A child holds this panel in one hand and works four lever switches on it, which drive a wired toy excavator. From the panel's middle, four posts 20 mm high support it at x ±22.5, y ±30. Each switch stands on a 2 mm thick foot with two 2.2 mm holes 5 mm apart along x; the first takes a 2 mm screw, the second is free. The first holes are at (-22.5, ±15) and (-7.5, ±30). Fingers push the levers 16 mm above the face, and no foot may turn. Wire terminals sit at (22.5, 0), (15, 22.5), (7.5, 15) and (7.5, -30), and a cable clip at (22.5, -15). A terminal's 8 mm screw passes 1.7 mm of eyelets and washer first, and must keep its grip for years. The outline should stay within 65 x 80 mm for a small hand. We need 20,000 a year, with spare holes for pupils' own additions.

Two things matter here: switches that don't twist, and terminal screws that stay tight.

One screw alone lets a foot turn, so a 2 mm peg, 1.8 mm high, stands in each foot's free hole. It ends just under the foot's upper face.

The terminal screws enter the panel by 6.3 mm. The plate is only 2.5 mm thick, so a boss of 4 mm diameter and 4 mm height hangs under each pilot hole and gives 6.5 mm in all. The switch screws and the clip have the same bosses, nine altogether, well clear within the 20 mm of the posts.

The panel is 55 x 70 mm with 3 mm corners and a 0.5 mm radius round its upper edge, where the hand lies. It is moulded flat in ABS, with all holes cored and the four post screws sunk. Free places on a staggered 7.5 mm lattice have 1.6 mm holes for additions.

CAD program (CadQuery, mm):

```python
"""Controller top."""

from math import dist, radians, tan
import cadquery as cq

SHAFT_D = 2
FREE_D = 2.2  # a screw passes through
PILOT_D = 1.6  # a 2 mm screw forms its thread in it
PITCH = 5  # of the holes in bars and brackets
LATTICE = 7.5  # of the staggered holes in plates
PLAY = 0.2  # from a peg's end up to the foot's upper face
DRAFT = 0.6  # on posts, bosses and bracket feet
PLATE_T, PLATE_W, PLATE_R = 2.5, 55, 3
BOSS_D = 4  # under a plate where a screw takes hold
TERMINAL_BOSS_H = 4  # under each pilot hole of this panel
SINK_D = 4.2
SINK_ANGLE = 90
BRACKET_T = 2
CONTROL_L = 70
CONTROL_POSTS = [(x * LATTICE, y * LATTICE) for x in (-3, 3) for y in (-4, 4)]
SWITCHES = {"travel": (-3, 2), "slew": (-3, -2), "dig": (-1, -4), "main": (-1, 4)}  # each bracket's screw, in lattice steps
CONTROL_TERMINALS = {"plus in": (3, 0), "plus": (2, 3), "minus": (1, 2), "dig minus": (1, -4)}
CONTROL_CLIP = (3, -2)


def stud(length, d=BOSS_D, cored=True):
    """A drafted boss or peg that hangs from z = 0."""
    slim = length * tan(radians(DRAFT))
    top_r, bottom_r = (PILOT_D / 2, PILOT_D / 2 + slim) if cored else (0, 0)
    return (
        cq.Workplane("XZ")
        .polyline([(top_r, 0), (d / 2, 0), (d / 2 - slim, -length), (bottom_r, -length)])
        .close()
        .revolve(360, (0, 0, 0), (0, 1, 0))
    )


def plate(length, width, posts, pilots, boss):
    """A pierced plate, its top at z = 0, with a boss under each pilot hole. The lattice leaves out the places that are too near a working hole."""
    lattice = [(i * LATTICE, j * LATTICE) for i in range(-5, 6) for j in range(-5, 6)
               if (i + j) % 2 and abs(i) * LATTICE < length / 2 - 4 and abs(j) * LATTICE < width / 2 - 4]
    spare = [p for p in lattice if all(dist(p, q) > 4.5 for q in (*posts, *pilots))]
    panel = (
        cq.Workplane("XY")
        .rect(length, width)
        .extrude(-PLATE_T)
        .edges("|Z")
        .fillet(PLATE_R)
        .faces(">Z")
        .edges()
        .fillet(0.5)
        .faces(">Z")
        .workplane(origin=(0, 0, 0))
        .pushPoints(posts)
        .cskHole(FREE_D, SINK_D, SINK_ANGLE)
        .pushPoints(pilots + spare)
        .hole(PILOT_D)
    )
    for x, y in pilots:
        panel = panel.union(stud(boss).translate((x, y, -PLATE_T)))
    return panel


pilots = [(i * LATTICE, j * LATTICE) for i, j in (*SWITCHES.values(), *CONTROL_TERMINALS.values(), CONTROL_CLIP)]
top = plate(PLATE_W, CONTROL_L, CONTROL_POSTS, pilots, boss=TERMINAL_BOSS_H)
peg = stud(BRACKET_T - PLAY, SHAFT_D, cored=False).rotate((0, 0, 0), (1, 0, 0), 180)
for i, j in SWITCHES.values():  # a peg keeps each switch bracket from turning
    top = top.union(peg.translate((i * LATTICE + PITCH, j * LATTICE, 0)))

result = top
```
